- Two of these, side by side, form the lever through which a pump's rod pushes an ejector yoke down 7.2 mm. That makes 8,000 a year.
- Datum: the pivot pin. The yoke's pin lies 66.7 mm behind it and 1.9 mm up, the roller's pin 104.4 mm behind and 10.4 mm up. All are 2 mm steel dowels that must stay fast in the lever.
- Yoke and roller, both 2 mm thick, lie between the cheeks. Body ribs stand 2.25 mm from the middle plane.
- The rod leans 16° and presses the 6 mm roller with up to 50 N, 38.6 mm from the yoke's pin.
- Above: screws at 5.5 mm, as far back as 60 mm; cylinder ends at 6.2 mm, 92.6 mm back, higher behind.
- Below, at full stroke: hoses 8.9 mm under the datum.
- Dry, inside the body.

Each cheek carries half the rod's push, so bending peaks at the yoke's pin with 50 × 38.6 / 2 = 965 N·mm. There the cheek is 6.7 mm deep. Toward the roller it narrows as the bending falls; 18 mm behind the pin it is 4.7 mm deep and sees 524 / (4.74² / 6) = 140 MPa. Stainless 304 yields at about 210 MPa, so 1 mm sheet is enough, and it fits between yoke and ribs.

The lower edge rises 6.2° toward the roller. The lever swings by the same angle, so at full stroke this edge lies level, about 0.5 mm over the hoses. The upper edge passes below the screws and then steps up behind the cylinder ends.

Around the roller's pin no upper corner lies further out than 2.4 mm, so the 3 mm radius of the roller meets the rod first.

A flat outline at 8,000 a year suits laser cutting. The three holes are drilled and reamed in a jig to 1.98 mm, so the dowels press in.

CAD program (build123d, mm):

```python
"""Lever cheek. Two of them, on three pins, make the lever that takes the rod's push to the middle of the yoke, at two thirds of the travel.

X runs forward, Y up and Z through the sheet. The origin is the whole product's: the datum, the pivot pin, lies at (62.7, 54.7)."""

from build123d import *

DOWEL_SEAT = 1.98
BEAM_LOW = 53.5
BEAM_TOP = 60.2
LEVER_PIVOT = (62.7, 54.7)
LEVER_PIN = (-4, 56.6)
CHEEK_T = 1
ROLLER_D = 6
LEAN, PUMP_Y, PUMP_Z = 16, -40, 66
PUMP = Pos(0, PUMP_Y, PUMP_Z) * Rot(-LEAN, 0, 0)
BLOW_OUT = 1.5
OVERTRAVEL = 12.5
GASKET_H = 0.85
CYLINDER_HEAD_H = 2.75
FLOOR_U = 26.5
FLOOR_T = 2
CYLINDER_TOP = FLOOR_U + FLOOR_T + GASKET_H + CYLINDER_HEAD_H
SEAL_PLATE_T = 1.6
BAR_U = CYLINDER_TOP + SEAL_PLATE_T + OVERTRAVEL
ROD_L = 43
ROLLER = tuple((PUMP * Pos(0, -1.4, BAR_U - ROD_L - BLOW_OUT - ROLLER_D / 2)).position)[1:]  # it rolls across the middle of the rod's end


def cheek_outline():
    """From the pivot, under the screws and the front cylinders' ends, up to the roller; the lower edge clears the hoses at full stroke."""
    (py, pz), (ry, rz), y = LEVER_PIVOT, ROLLER, LEVER_PIN[0]
    end = [(1.2, -2.1), (2.1, -1.2), (2.1, 1.2), (1.2, 2.1), (-1.2, 2.1), (-2.1, 1.2), (-2.1, -2)]
    return [*((py + u, pz + v) for u, v in end[:4]), (y, BEAM_TOP), (-30, BEAM_TOP), (-36.5, 62), *((ry + u, rz + v) for u, v in end[2:]), (-37, 57.1), (y, BEAM_LOW)]


with BuildPart() as cheek:
    with BuildSketch():
        Polygon(*cheek_outline(), align=None)
        with Locations(LEVER_PIVOT, LEVER_PIN, ROLLER):
            Circle(DOWEL_SEAT / 2, mode=Mode.SUBTRACT)
    extrude(amount=CHEEK_T, dir=(0, 0, 1))

result = cheek.part
```
